Above the platform of a hunting ladder stand, the frame has to widen to make room for a seat. This rail makes the change on one side. Its lower end butts on a 25 mm square ladder rail, and a sleeve with a 26 mm bore is welded round its first 20 mm. Its upper end lies 345 mm further along the same slope and 73 mm further out, parallel to the start. There a 21 mm square spigot is fixed 35 mm deep, and the next 25 mm tube seats on the end face, which must stay free of weld. The platform's 22 mm side tube lies against the outer face and is held by a 1/4 in bolt at 145 mm; it reaches up to about 160 mm. The rail carries up to 668 N lengthwise, besides fore-and-aft bending. The need is 20,000 a year, for outdoor use.

One S-bend in 25 mm square S355 tube with a 1.5 mm wall makes the 73 mm step without a welded corner. The offset load gives at most 668 x 0.073 = 49 N·m, or 50 MPa, which leaves most of the 355 MPa yield for the fore-and-aft bending.

Both bends have a 60 mm centre-line radius and turn about 38 degrees, with 79 mm of straight tube between them for the bender's clamp. The first begins at about 172 mm, above the platform tube, so that tube lies on a flat face. After the second there are nearly 38 mm of straight, enough for the 35 mm spigot.

The 7 mm bolt hole at 145 mm runs sideways. A second pair of 7 mm holes, in the front and back walls 17.5 mm below the top, takes plug welds that hold the spigot and leave the end face clean. The rail is powder coated after welding.

The part in CadQuery (millimetres):

```python
"""Flared rail."""

import math

import cadquery as cq

SLEEVE, LARGE = 29, 25  # LARGE slides in SLEEVE
WALL = 1.5
CORNER = 3
BEND = 60  # centre-line radius
HOLE = 7  # clearance for 1/4 in bolts and pins
HALF = 205
FIRST_RUNG = 145
WIDE = 278
FLARE_FROM, FLARE_TO, FLARE_L = 192, 287, 345
SPIGOT_IN = 35

FLARE = WIDE - HALF
angle = math.atan2(FLARE, FLARE_TO - FLARE_FROM)
setback = BEND * math.tan(angle / 2)  # from each corner of the centre line to the ends of its bend
dx, dz = setback * math.sin(angle), setback * math.cos(angle)

path = (
    cq.Workplane("XZ")
    .moveTo(0, 0)
    .lineTo(0, FLARE_FROM - setback)
    .tangentArcPoint((dx, FLARE_FROM + dz), relative=False)
    .lineTo(FLARE - dx, FLARE_TO - dz)
    .tangentArcPoint((FLARE, FLARE_TO + setback), relative=False)
    .lineTo(FLARE, FLARE_L)
    .wire()
)


def bent(width, corner):
    """Solid square bar that is bent along the centre line."""
    profile = cq.Sketch().rect(width, width).vertices().fillet(corner).reset()
    return cq.Workplane("XY").placeSketch(profile).sweep(path)


def drill(plane, at):
    """Bolt hole through both walls."""
    return cq.Workplane(plane, origin=at).circle(HOLE / 2).extrude(SLEEVE, both=True)


rail = (
    bent(LARGE, CORNER)
    .cut(bent(LARGE - 2 * WALL, CORNER - WALL))
    .cut(drill("YZ", (0, 0, FIRST_RUNG)))
    .cut(drill("XZ", (FLARE, 0, FLARE_L - SPIGOT_IN / 2)))  # filled by the spigot's plug welds
)

result = rail
```
